This is the backbone of a robot's vertical axis. It rides on a carriage behind it and guides a tool slide in front. Heights are from its lower end, depths from the rails' seat.

- Two 9 mm rails, 230 mm long, 58 mm apart, with M3 screws every 20 mm from 16 up. One must lie against a straight edge.
- Slide: 106 mm wide, underside 10 mm in front of the seat.
- Ball screw 6.5 mm behind the seat. Its nut housing is 42 mm wide and reaches 22.5 mm back.
- Carriage face 42 mm behind the seat: M5 threads at heights 22.75 and 117.25, ±15 mm from the middle, with a 4 mm pin between each pair.
- End plates 266 mm apart, each on four M5 screws, ±39 mm from the middle and 7.5 and 35 mm back, and two 4 mm pins, ±29 mm from the middle and 8 mm back.
- Home sensor at height 206, on a face 36 mm back, 17.5 mm left of the middle as seen from the front. Its two M3 screws are 10 mm above and below it.
- Carries 7 kg, sag to be negligible. 300 a year.

Everything that runs along this body needs the same section from end to end: rails, a channel for the screw, a flat back. That is an extrusion, sawn to 266 mm and milled only where something seats.

The section is 100 mm wide and 50 mm deep. Its channel is 45 mm wide, 1.5 mm clear of the nut housing each side. The channel's floor is 6 mm thick, and the M5 mounting screws go through it from the front, with their heads 8.5 mm behind the passing housing. The sensor stands on the same floor.

Beside the channel are two hollows with 3 mm outer walls. They leave 14 mm of metal under the rails for the threads, and solid corners for the end plates' screws.

The rail seats are extruded 1.5 mm proud and milled in one set-up. That leaves a shoulder for the master rail, and 0.5 mm of float for the other. Lips at both sides reach to 2 mm from the slide and keep dirt out. The body is anodised.

As extruded, the back wouldn't be good enough: the carriage seats on it, and an extruded face 100 mm wide may be 0.4 mm out of flat. The mounting screws would then strain the body and pull the rails out of parallel. So the back is extruded 1 mm proud too, and milled flat before the rail seats are. That leaves the section its 50 mm of depth.

The model, in CadQuery:

```python
"""Z body. x runs up, from 36 above the lower end; y to the left, seen from the front; z forward, from the rails' seat."""

import cadquery as cq


def both(value):
    return (-value, value)


def row(first, pitch, count):
    return tuple(first + k * pitch for k in range(count))


def grid(xs, ys):
    """All points with one of the given values in each coordinate."""
    xs, ys = (v if isinstance(v, tuple) else (v,) for v in (xs, ys))
    return [(x, y) for x in xs for y in ys]


PITCH = {3: 0.5, 4: 0.7, 5: 0.8, 6: 1, 8: 1.25}
CLEAR = {3: 3.4, 4: 4.5, 5: 5.5, 6: 6.6, 8: 9}
LEAD_IN = 0.4
DOWEL_D = 4
AXIS_HALF = 230
Z_RISE = 5
X_SEAT_Y, BEAM_Z = 425, 444
Z_SEAT_Y, Z_ORIGIN = 354, 410
RAIL_Y = 29
Z_RAIL = dict(width=9, pitch=20, count=11)
Z_RAIL_X = 80
RAIL_FLOAT = 0.5  # the second rail is set parallel to the first, which lies against its shoulder
Z_SHOULDER = 1.5
CHANNEL_HALF = 22.5


def rail_holes(rail, middle=0):
    return grid(row(middle - rail["pitch"] * (rail["count"] - 1) / 2, rail["pitch"], rail["count"]), both(RAIL_Y))


END_HALF = 52
FLAG_HALF = 8
SENSOR_Y = 17.5
SENSOR_EAR = 10
EAR_IN = 42.5
EAR_TOP = 29
EAR_Y, EAR_SCREW = (EAR_IN + END_HALF) / 2, 15
Z_HALF, Z_FOOT_X, Z_LIP, Z_LIP_Z = 50, -36, 5, 8
Z_REAR = Z_SEAT_Y - (X_SEAT_Y - EAR_TOP)
Z_BACK_STOCK = 1  # milled off the back, so that it seats flat on the carriage
Z_CHANNEL_Z, Z_LEDGE, Z_WALL = -36, -14, 3
Z_END_SCREWS = (both(39), (-7.5, -35))
Z_END_DOWELS = grid(both(29), -8)
Z_MOUNT_X = both(EAR_Y)[0] + BEAM_Z - Z_ORIGIN, both(EAR_Y)[1] + BEAM_Z - Z_ORIGIN
Z_SLIDE_X = 120
Z_FLAG_X = 38
Z_SENSOR_X = Z_SLIDE_X + Z_RISE + Z_FLAG_X + FLAG_HALF - 1

SEAT = cq.Plane.named("XY")
CHANNEL = cq.Plane.named("XY", origin=(0, 0, Z_CHANNEL_Z))
BACK = cq.Plane(origin=(0, 0, Z_REAR), xDir=(1, 0, 0), normal=(0, 0, -1))
FOOT = cq.Plane(origin=(Z_FOOT_X, 0, 0), xDir=(0, -1, 0), normal=(-1, 0, 0))
HEAD = cq.Plane.named("YZ", origin=(AXIS_HALF, 0, 0))


def block(xs, ys, zs):
    size = [max(v) - min(v) for v in (xs, ys, zs)]
    return cq.Workplane("XY").box(*size, centered=False).translate((min(xs), min(ys), min(zs)))


def on(part, plane, points):
    """The part, with the points set out on one of its faces."""
    return part.copyWorkplane(cq.Workplane(plane)).pushPoints(points)


def tap(part, plane, points, d, depth):
    """A blind thread; its core hole goes three pitches deeper."""
    part = on(part, plane, points).hole(d, depth)
    return on(part, plane, points).hole(round(d - PITCH[d] + 0.01, 1), depth + 3 * PITCH[d])


def seat(part, plane, points, d, depth, lead_in=LEAD_IN):
    """A reamed or bored H7 hole with a lead-in."""
    return on(part, plane, points).cskHole(d, d + 2 * lead_in, 90, depth)


def mirrored(points):
    return [(-y, z) for y, z in reversed(points)]


def z_body_extrusion():
    """The extruded section, with stock on the rail seats and the back."""
    inner, boss_y, boss_z = Z_HALF - Z_WALL, Z_END_SCREWS[0][1] - 5, Z_END_SCREWS[1][1] + 5
    outside = [
        (Z_HALF, Z_REAR - Z_BACK_STOCK), (Z_HALF, Z_LIP_Z), (Z_HALF - Z_LIP, Z_LIP_Z), (Z_HALF - Z_LIP, Z_SHOULDER),
        (CHANNEL_HALF, Z_SHOULDER), (CHANNEL_HALF, Z_CHANNEL_Z),
    ]
    room = [
        (CHANNEL_HALF + Z_WALL, Z_REAR + 4), (boss_y, Z_REAR + 4), (boss_y, boss_z), (inner, boss_z), (inner, Z_LEDGE), (CHANNEL_HALF + Z_WALL, Z_LEDGE)
    ]
    return (
        cq.Workplane("YZ", origin=(Z_FOOT_X, 0, 0))
        .polyline(outside + mirrored(outside)).close()
        .polyline(room).close()
        .polyline(mirrored(room)).close()
        .extrude(AXIS_HALF - Z_FOOT_X)
        .edges("|X").fillet(1)
    )


body = z_body_extrusion()
body = body.cut(block((Z_FOOT_X, AXIS_HALF), both(Z_HALF + 1), (Z_REAR - 2 * Z_BACK_STOCK, Z_REAR)))  # the back is milled first

# Both seats are milled in one set-up; the master rail lies against the shoulder at +y.
edge = RAIL_Y + Z_RAIL["width"] / 2
body = body.cut(block((Z_FOOT_X, AXIS_HALF), (-edge - RAIL_FLOAT, edge), (0, Z_SHOULDER)))
body = tap(body, SEAT, rail_holes(Z_RAIL, Z_RAIL_X), 3, 6.5)

floor = Z_CHANNEL_Z - Z_REAR
body = on(body, CHANNEL, grid(Z_MOUNT_X, both(EAR_SCREW))).hole(CLEAR[5], floor)
body = seat(body, BACK, grid(Z_MOUNT_X, 0), DOWEL_D, floor)
body = on(body, CHANNEL, [(Z_SENSOR_X + x, SENSOR_Y) for x in both(SENSOR_EAR)]).hole(3, floor)
for end in (FOOT, HEAD):
    body = tap(body, end, grid(*Z_END_SCREWS), 5, 12.5)
    body = seat(body, end, Z_END_DOWELS, DOWEL_D, 7)

result = body
```
